Design the upper half of a flight controller's case, 1,500 a year, which clamps a board 36 mm square and 1.6 mm thick against a tray 39 mm square with 3 mm corners. Heights count from the tray's underside and places from the board's middle: the tray ends at 3.5 mm, the board's top is at 5.1 mm, and four M2 x 8 screws come up from the underside on a 30.5 mm square. Three-pin plugs enter from above on a block of 3 x 6 pins at 2.54 mm pitch, centred at x -13.4, y -2.8. Side plugs need clear ways 9.4 mm wide up to 9.5 mm height at +y, and up to 8.6 mm height 11.4 mm wide at +x, 7 mm at -y and 7 mm at -x, the last centred at y 8.9.

Clamping the board firmly is the main point, because the gyroscope on it must not rattle. The lid therefore bears on the board with four corner bosses, and its rim stops 0.2 mm short of the tray so that the screws press on the board and not on the rim.

It is milled from 6061-T6 and anodised. The top lies at 11 mm, with a 1 mm roof and 1.2 mm walls. The blind M2 threads are 3.6 mm deep, for the 2.9 mm of screw above the board, and the drilled holes stop 1.6 mm under the top face.

One window of 9.4 x 18.8 mm serves all six outputs, with 0.9 mm to spare beside the plugs. The side ports are open slots down to the rim, so the lid drops over connectors already soldered to the board. The top edge has a 0.3 mm chamfer.

CAD program (build123d, mm):

```python
"""Controller lid."""

from functools import cache
from build123d import *

FC_BOARD_T = 1.6
FC_HOLES = 30.5
CASE, CASE_R, CASE_H, CASE_WALL, CASE_FLOOR, CASE_SEAM, CASE_BOSS = 39, 3, 11, 1.2, 1, 0.2, 12.5
CASE_CHAMFER, PORT_REACH = 0.3, 1.4
TRAY_H = 3.5
FC_DECK = TRAY_H + FC_BOARD_T
OUTPUTS_AT, OUTPUT_WINDOW = (-13.4, -2.8), (9.4, 18.8)
PORTS = {"usb": (90, 0, 9.4, 9.5), "receiver": (0, 0, 11.4, 8.6), "main": (180, -8.9, 7, 8.6), "flexi": (270, 0, 7, 8.6)}  # side, offset, width, top
TAPPED_M2 = (3.6, 4.3, 1.6)
DOWN = (Align.CENTER, Align.CENTER, Align.MAX)


def both_sides(points):
    return [(s * x, y) for x, y in points for s in (1, -1)]


FC_CORNERS = both_sides([(FC_HOLES / 2, FC_HOLES / 2), (FC_HOLES / 2, -FC_HOLES / 2)])


def blind_thread(d, sizes):
    """A tapped hole with its drilled end, from z = 0 down."""
    thread, drilled, drill = sizes
    with BuildPart(mode=Mode.PRIVATE) as hole:
        Cylinder(d / 2, thread, align=DOWN)
        Cylinder(drill / 2, drilled, align=DOWN)
    return hole.part


@cache
def case_outline(inset=0):
    with BuildSketch(mode=Mode.PRIVATE) as outline:
        RectangleRounded(CASE - 2 * inset, CASE - 2 * inset, CASE_R - inset)
    return outline.sketch


@cache
def case_pocket():
    """The room between the four corner bosses"""
    inside = CASE - 2 * CASE_WALL
    with BuildSketch(mode=Mode.PRIVATE) as pocket:
        Rectangle(inside, 2 * CASE_BOSS)
        Rectangle(2 * CASE_BOSS, inside)
        fillet([v for v in pocket.vertices() if max(abs(v.X), abs(v.Y)) < CASE_BOSS + 1], 2.7)
        fillet([v for v in pocket.vertices() if max(abs(v.X), abs(v.Y)) > inside / 2 - 0.1], 1.6)
    return pocket.sketch


@cache
def output_window():
    with BuildSketch(mode=Mode.PRIVATE) as window:
        with Locations(OUTPUTS_AT):
            RectangleRounded(*OUTPUT_WINDOW, 3.2)
    return window.sketch


def port_place(name):
    """At the case's wall, x outward."""
    side, shift, _, _ = PORTS[name]
    return Rot(0, 0, side) * Pos(CASE / 2, shift)


with BuildPart() as lid:
    with BuildSketch(Plane.XY.offset(CASE_H)):
        add(case_outline())
    extrude(amount=TRAY_H + CASE_SEAM - CASE_H)
    chamfer(lid.edges().group_by(Axis.Z)[-1], CASE_CHAMFER)
    extrude(case_outline(CASE_WALL), amount=FC_DECK, mode=Mode.SUBTRACT)
    extrude(case_pocket(), amount=CASE_H - CASE_FLOOR, mode=Mode.SUBTRACT)
    extrude(output_window(), amount=CASE_H, mode=Mode.SUBTRACT)
    for name, (_, _, width, top) in PORTS.items():
        with BuildSketch(), Locations(port_place(name)):
            RectangleRounded(2 * PORT_REACH + 3, width, 1.5)
        extrude(amount=top, mode=Mode.SUBTRACT)
    with Locations([Location((x, y, FC_DECK), (180, 0, 0)) for x, y in FC_CORNERS]):
        add(blind_thread(2, TAPPED_M2), mode=Mode.SUBTRACT)

result = lid.part
```
